The floor of a welded excavator bracket: it ties two side cheeks to the two ears that carry the tilting part below.

Datum: tilt axis, x along it, z up.
- Cheeks: inner faces at y = ±85 mm
- Ears: 25 mm thick, 170 mm wide, inner faces at x = ±157.9, tops at z = 98
- Braces: 20 mm thick at y = 0, meeting the underside from x = ±93 to ±150
- Above: reinforcements on the cheeks begin at z = 122; a 76 mm boss on each cheek is centred at x = −212, z = 149
- The front ear's outer face carries a rating plate that wants shelter from falling stones
- Load: 30 kN along x on one ear at the tilt axis; 82 kN up or down on each ear
- The whole bracket counts against a tight mass limit
- 250 a year

The 30 kN acts 108 mm below the middle of the plate's thickness and bends it with 3.24 kNm. If a 170 × 20 mm plate took all of it, the bending stress would be 286 MPa, still below the yield of S355. Cheeks and braces take a share, so 20 mm is enough, and it ends 4 mm under the reinforcements.

The plate is laser-cut, 376 × 170 mm, and fills the space between the cheeks so that it can be welded along both. At the rear it ends flush with the ear. In front it runs 10 mm past the ear and shelters the rating plate; its upper front edge is milled to an 8 mm radius.

A window of 160 × 100 mm takes out 2.3 kg. It runs from x = −90 to 70, so both braces still land on solid plate. Its corners have a 35 mm radius, which keeps notches out of a plate that is loaded both ways.

CAD program (CadQuery, mm):

```python
"""Base plate. It lies on both ears and ties them to the cheeks; its rounded nose stands out over the rating plate.

Its underside is on z = 0 here, which is 98 above the tilt axis; x and y are the bracket's.
"""

import cadquery as cq

CHEEK_IN = 85
EAR_T = 25
EAR_X = 157.9
BASE_T, BASE_REAR, BASE_FRONT, BASE_NOSE = 20, -EAR_X - EAR_T, 193, 8
BASE_WINDOW_X, BASE_WINDOW = -10, (160, 100, 35)  # length, width, corner

length, width, corner = BASE_WINDOW
window = (
    cq.Workplane("XY", origin=(BASE_WINDOW_X, 0, 0))
    .rect(length, width)
    .extrude(BASE_T)
    .edges("|Z")
    .fillet(corner)
)

plate = (
    cq.Workplane("XY", origin=(BASE_REAR, 0, 0))
    .box(BASE_FRONT - BASE_REAR, 2 * CHEEK_IN, BASE_T, centered=(False, True, False))
    .edges(">X and >Z")
    .fillet(BASE_NOSE)
    .cut(window)
)

result = plate
```
